The fill level of a bottling nozzle is set by how far its valve sleeve can rise. This part is the movable stop on the nozzle's stem.

- Datum: the face that stops the sleeve, z = 0, upward positive.
- The stem is 11.94 mm across. The part slides on it by hand and is then locked.
- Locking: a nut, M20 x 1, threaded from z = 4 to 13 with its inner ceiling at z = 15. It squeezes a rubber ring, 15.5 x 11.5 x 7 mm, to 6.2 mm against this part.
- The sleeve's top is 15.6 mm across. Round it a spring of 19 mm outside diameter and 1.3 mm wire bears on the same face.
- Upward load: 67 N.
- Wet, oily fingers; wine, oil and spirits.
- 1200 a year.

Acetal slides on steel without scratching it, cuts a clean fine thread and stands the liquids, so I turn the part from rod.

Its 12.2 mm bore runs freely on the stem. A 15.5 mm pocket, 5.2 mm deep, takes the rubber ring and leaves 1.8 mm standing out for the nut to press. Squeezed, the ring touches about 230 mm² of stem. At a friction of 0.3 it needs 1 MPa to hold 67 N; that grip has to be tried with oil.

Below, a recess of 20.5 mm, 2 mm deep, centres the spring, and its floor is the sleeve's stop.

The lower band is 26 mm across with twelve shallow flutes, so wet fingers can hold it while the nut turns. A 2 mm relief at the thread's foot lets the tool run out.

CAD program (build123d, mm):

```python
"""Collar. Seats the valve spring and ends the sleeve's stroke. Its thread M20 x 1 takes the nut that locks it on the stem.
The face that stops the sleeve, z = 0 in the brief, lies at z = -56 here."""

import math
from build123d import *

COLLAR_D = 26
COLLAR_END = -58
COLLAR_BORE = 12.2
COLLAR_FLOOR = -56
SPRING_POCKET = 20.5
COLLAR_BAND = -52.5
COLLAR_THREAD = 20
COLLAR_NECK_D = 18.5
COLLAR_RELIEF = 2
COLLAR_THREAD_TOP = -44
COLLAR_NOSE = -42
COLLAR_CEILING = -41
COLLAR_RING_D = 15.5
COLLAR_RING_L = 7
COLLAR_RING_SQUEEZE = 0.8
FLUTES = 12
FLUTE_D = 5
FLUTE_DEPTH = 0.6
UP = (Align.CENTER, Align.CENTER, Align.MIN)


def sin(angle):
    return math.sin(math.radians(angle))


def cos(angle):
    return math.cos(math.radians(angle))


def around(radius, angle, z=0):
    return Vector(radius * cos(angle), radius * sin(angle), z)


def half_section(*corners):
    """Half of a round piece's section: corners (diameter, z), or (diameter, z, radius) where they are rounded."""
    with BuildSketch(Plane.XZ) as section:
        Polygon(*[(c[0] / 2, c[1]) for c in corners], align=None)
        for d, z, radius in [c for c in corners if len(c) == 3]:
            fillet(section.vertices().sort_by_distance((d / 2, z, 0))[0], radius)
    return section.sketch


def groove(root_d, z, width):
    """The section of a groove round a shaft, from z upward."""
    return half_section((root_d, z), (root_d + 8, z), (root_d + 8, z + width), (root_d, z + width))


def flute_places(d, z=0):
    return [around((d + FLUTE_D) / 2 - FLUTE_DEPTH, 360 * (k + 0.5) / FLUTES, z) for k in range(FLUTES)]


COLLAR_RING_Z = COLLAR_CEILING + COLLAR_RING_SQUEEZE - COLLAR_RING_L

with BuildPart() as collar:
    revolve(half_section((COLLAR_BORE, COLLAR_RING_Z), (COLLAR_RING_D, COLLAR_RING_Z), (COLLAR_RING_D, COLLAR_NOSE), (COLLAR_NECK_D, COLLAR_NOSE),
                         (COLLAR_NECK_D, COLLAR_THREAD_TOP + (COLLAR_THREAD - COLLAR_NECK_D) / 2), (COLLAR_THREAD, COLLAR_THREAD_TOP), (COLLAR_THREAD, COLLAR_BAND),
                         (COLLAR_D, COLLAR_BAND), (COLLAR_D, COLLAR_END + 0.5), (COLLAR_D - 1, COLLAR_END), (SPRING_POCKET, COLLAR_END), (SPRING_POCKET, COLLAR_FLOOR),
                         (COLLAR_BORE, COLLAR_FLOOR)), Axis.Z)
    revolve(groove(COLLAR_NECK_D, COLLAR_BAND, COLLAR_RELIEF), Axis.Z, mode=Mode.SUBTRACT)
    with Locations(*flute_places(COLLAR_D, COLLAR_END)):
        Cylinder(FLUTE_D / 2, COLLAR_BAND - COLLAR_END, align=UP, mode=Mode.SUBTRACT)

result = collar.part
```
